A robot's tail rolls on a loose glass ball, and this part keeps the ball in place, even when a child picks the robot up.

Measure down from the floor panel's underside, on the ball's centre line, in mm. The table is at 21. The ball is 16 in diameter, within 0.1, with its centre at 13. Above it sits a round seat that takes the ball's upward load and bears on the floor panel. The seat's head is 17.8 across and 1 deep, then narrows at 45° to a 16.1 body that ends at 5.7. Ball and seat go in from above, before the part is fixed to the panel, which has two 3.4 holes at 15 to either side.

Stay at least 3 above the table. The ball may push sideways with 20 N. It picks up dust, so the part must come off for cleaning. 200 a year.

At 200 a year a mould isn't worth its cost, and a bore that closes round a ball is awkward to machine, so I print it in PETG. It stands on its flange, and the bore closes at 45° above the seat's head and at no more than 24° from upright round the ball, which prints without support.

The bore is 16.5 mm, 0.25 mm all round the ball, so a slightly tight print still lets it roll. At the mouth it closes to 15.1 mm. A lifted ball drops 0.7 mm onto that lip and stays in. The mouth ends 4.5 mm above the table.

At the top, the bore is countersunk to 18.2 mm for the seat's head, with 0.2 mm all round, and the seat can't follow the ball down.

The barrel is 21 mm across. A 20 N side push at the ball's centre, 10 mm below the flange, gives only 0.4 N/mm² there. The 3 mm flange has two 10 mm wide ears for countersunk M3 screws, which undo for cleaning.

The part in CadQuery (millimetres):

```python
"""Caster housing. Drawn as it is printed, with the flange on z = 0. The marble drops in through the flange."""

import math
import cadquery as cq

M3_CLEAR = 3.4
WHEEL_D = 74
AXLE_UP = 16
BALL_D = 16  # a ground glass ball, within 0.1
CASTER_D = 21
CASTER_CLEAR = 4.5  # from the table to the barrel's mouth
CASTER_FLANGE = 3
CASTER_EAR_D = 10
CASTER_BOLT_PITCH = 30
BALL_PLAY = 0.25  # all round the marble; printing takes up to 0.1 of it
CASTER_PLAY = 0.2  # all round the seat
CASTER_LIP = 0.2  # height of the lip's edge
CASTER_SEAT_HEAD = (17.8, 1)  # diameter, and height to its cone
CASTER_CHAMFER = 0.4
SUNK_HEAD_D = 6.72
AXLE_Z = WHEEL_D / 2
BOX_Z = AXLE_Z - AXLE_UP
CASTER_H = BOX_Z - CASTER_CLEAR
CASTER_BORE = BALL_D + 2 * BALL_PLAY
BALL_DROP = BOX_Z - BALL_D / 2

bore, sink, land = CASTER_BORE / 2, CASTER_SEAT_HEAD[0] / 2 + CASTER_PLAY, CASTER_SEAT_HEAD[1] + CASTER_PLAY
lip = CASTER_H - CASTER_LIP
mouth = math.sqrt(bore ** 2 - (lip - BALL_DROP) ** 2)
half = math.asin((lip - BALL_DROP) / bore) / 2  # angle to the middle of the arc round the marble

flange = (
    cq.Workplane("XY")
    .circle(CASTER_D / 2)
    .extrude(CASTER_FLANGE)
    .union(cq.Workplane("XY").slot2D(CASTER_BOLT_PITCH + CASTER_EAR_D, CASTER_EAR_D).extrude(CASTER_FLANGE))
    .faces("<Z")
    .edges()
    .chamfer(CASTER_CHAMFER)
)
top = cq.Workplane("XY", origin=(0, 0, CASTER_FLANGE))
barrel = top.circle(CASTER_D / 2).extrude(CASTER_H - CASTER_FLANGE)

# the bore is countersunk for the seat's head, and closes round the marble to a lip
cavity = (
    cq.Workplane("XZ")
    .polyline([
        (bore, BALL_DROP), (bore, land + sink - bore), (sink, land), (sink, 0),
        (0, 0), (0, CASTER_H), (mouth, CASTER_H), (mouth, lip),
    ])
    .threePointArc((bore * math.cos(half), BALL_DROP + bore * math.sin(half)), (bore, BALL_DROP))
    .close()
    .revolve(360, (0, 0), (0, 1))
)

housing = (
    flange.union(barrel)
    .cut(cavity)
    .copyWorkplane(top)
    .pushPoints([(-CASTER_BOLT_PITCH / 2, 0), (CASTER_BOLT_PITCH / 2, 0)])
    .cskHole(M3_CLEAR, SUNK_HEAD_D, 90)
)

result = housing
```
